- Cast into the front flange of an epoxy insulator; it gives two bolts their thread.
- Datum: centre of the joint on the resin's front face, depth measured into the resin.
- A steel wall lies 10 in front of that face. A gasket and a plastic cover fill the space between, and must carry no bolt load.
- Two M10 bolts at x ±35 reach 20.5 to 24.5 past the wall.
- The resin there is 114 wide, about 31 high and 38 deep.
- The insulator pulls away from the wall with up to 1.6 kN per joint, each time its switch closes.
- Indoors, at earth potential.
- 24 per lineup, 7200 a year.

If the bolts squeezed plastic or rubber, the joint would creep loose. So the bar stands 10 mm out of the resin and meets the steel wall itself; the preload runs only through metal.

Everything that matters is in the cross-section, and 7200 a year pays for an extrusion die. The body is 16 wide and the last 5 mm of its depth widens to 20. Those two 2 mm steps over 94 mm of length give 376 mm², so 1.6 kN presses the resin with only 4.3 MPa.

The profile is 39 deep and is sawn to 94, which leaves 10 of resin at each end. Aluminium needs a long thread: the M10 holes are tapped 27 deep, and even the shorter reach engages two diameters. The drill stops 5 short of the back, so no resin can get into the thread.

The part in CadQuery (millimetres):

```python
"""Insert bar."""

from math import radians, tan
import cadquery as cq

THREADS = {4: (0.7, 3.3), 5: (0.8, 4.2), 6: (1, 5), 8: (1.25, 6.8), 10: (1.5, 8.5), 12: (1.75, 10.2), 16: (2, 14)}  # pitch, tap drill
DRILL_ANGLE = 118
WALL_Y = 280
POLE_COVER = 8
GASKET = 2
POLE_Y = WALL_Y + POLE_COVER + GASKET
POLE_BOLT_X = 35
INSERT_LONG = 94
INSERT_HALF = 8
INSERT_THREAD = 27
INSERT_FACE = WALL_Y - POLE_Y  # it stands through gasket and cover on the steel wall, so the bolts clamp no plastic
INSERT_FLANK = [(INSERT_HALF, INSERT_FACE), (INSERT_HALF, 22), (10, 24), (10, 29)]
INSERT_SECTION = INSERT_FLANK + [(-u, v) for u, v in INSERT_FLANK[::-1]]


def drill_point(d):
    return d / 2 / tan(radians(DRILL_ANGLE / 2))


def tapped(d, deep):
    """A blind thread up from the origin, drilled three pitches deeper."""
    pitch, core = THREADS[d]
    drilled = deep + 3 * pitch
    return (
        cq.Workplane("XZ")
        .polyline([
            (0, 0),
            (d / 2, 0),
            (d / 2, deep),
            (core / 2, deep),
            (core / 2, drilled),
            (0, drilled + drill_point(core)),
        ])
        .close()
        .revolve(360, (0, 0), (0, 1))
    )


bar = cq.Workplane("YZ").polyline(INSERT_SECTION).close().extrude(INSERT_LONG / 2, both=True)
for side in (-1, 1):
    bar = bar.cut(tapped(10, INSERT_THREAD).translate((side * POLE_BOLT_X, 0, INSERT_FACE)))

result = bar
```
